- Carries the tail of a 69 g running robot on smooth tables and floors, at about 0.9 m/s.
- Datum: the axle line, midway between the side walls of a notch in the board. The walls are 11.8 mm apart; the notch's front wall is 3.8 mm ahead of the axle.
- Fixed axle: soft copper wire, 0.8 mm, held at both side walls. From 0.3 to 5.5 mm left of the datum it is thickened by an epoxy body of 2.7 mm.
- The roller is threaded over the straight axle before its ends are bent.
- Load: 0.2 N running; 11 N standing, when a cell is pressed in. The wire must not be bent by it.
- It must roll, not slide, on a table with a friction of 0.25. No lubricant.
- 20,000 a year.

Acetal runs dry on copper and epoxy, and at this volume a small mould pays.

The wire decides the bore. I let the roller bear only at its ends, close to the walls that hold the axle: on the epoxy body at the open left end, and on the bare wire at the right, in a journal 1.0 mm across and 0.8 mm long. The 3.2 mm bore clears the body's inner end. A funnel behind the journal guides the wire through.

Friction drag is 0.1 × 0.25 × (1.6 + 0.5) / 3.25 = 0.016 N, against 0.05 N to slide, so it rolls.

The tread is 6.5 mm across and 11 mm long, which leaves 0.8 mm of end play. It is parted across its middle and drafted 1.5° each way. That crown puts the floor's push near mid-length, so the two ends share it. The whole bore widens towards the open end, so one stepped core pin forms it.

CAD program (FreeCAD, mm):

```python
"""Roller. Drafted both ways from the middle, which crowns the tread a little."""

from math import radians, tan
import FreeCAD as App
import Part
from FreeCAD import Vector

ROLLER_D = 6.5
ROLLER_L = 11
DIODE_D = 2.7
DIODE_WIRE = 0.8
ROLLER_BORE, ROLLER_CHAMFER, ROLLER_CROWN = DIODE_D + 0.5, 0.3, 1.5  # the bore clears the body's inner end
JOURNAL_D, JOURNAL_L, JOURNAL_TAPER, JOURNAL_LEAD = DIODE_WIRE + 0.2, 0.8, 2, 0.7  # behind a funnel, and narrowest at the end face
DRAFT = 0.6
LEAN = tan(radians(DRAFT))


def revolved(points):
    """A solid turned about Z from its (radius, z) outline."""
    outline = [Vector(x, 0, z) for x, z in points]
    section = Part.Face(Part.makePolygon(outline + outline[:1]))
    return section.revolve(Vector(0, 0, 0), Vector(0, 0, 1), 360)


def roller_bore():
    """Open at -z (left) for the axle's epoxy body, and narrowed at +z (right) to a journal on its bare wire."""
    half, mouth = ROLLER_L / 2, ROLLER_BORE / 2
    floor = half - JOURNAL_L - JOURNAL_LEAD
    return revolved([(0, -half), (mouth + ROLLER_CHAMFER, -half), (mouth, ROLLER_CHAMFER - half), (mouth - LEAN * (half + floor), floor),
                     (JOURNAL_D / 2 + JOURNAL_L * tan(radians(JOURNAL_TAPER)), half - JOURNAL_L), (JOURNAL_D / 2, half), (0, half)])


half = ROLLER_L / 2
end_r = ROLLER_D / 2 - half * tan(radians(ROLLER_CROWN))
roller = revolved([(0, -half), (end_r, -half), (ROLLER_D / 2, 0), (end_r, half), (0, half)])
rims = [e for e in roller.Edges if isinstance(e.Curve, Part.Circle) and abs(abs(e.CenterOfMass.z) - half) < 1e-4]
roller = roller.makeFillet(0.3, rims)
roller = roller.cut(roller_bore())

result = roller
Part.show(result)
```
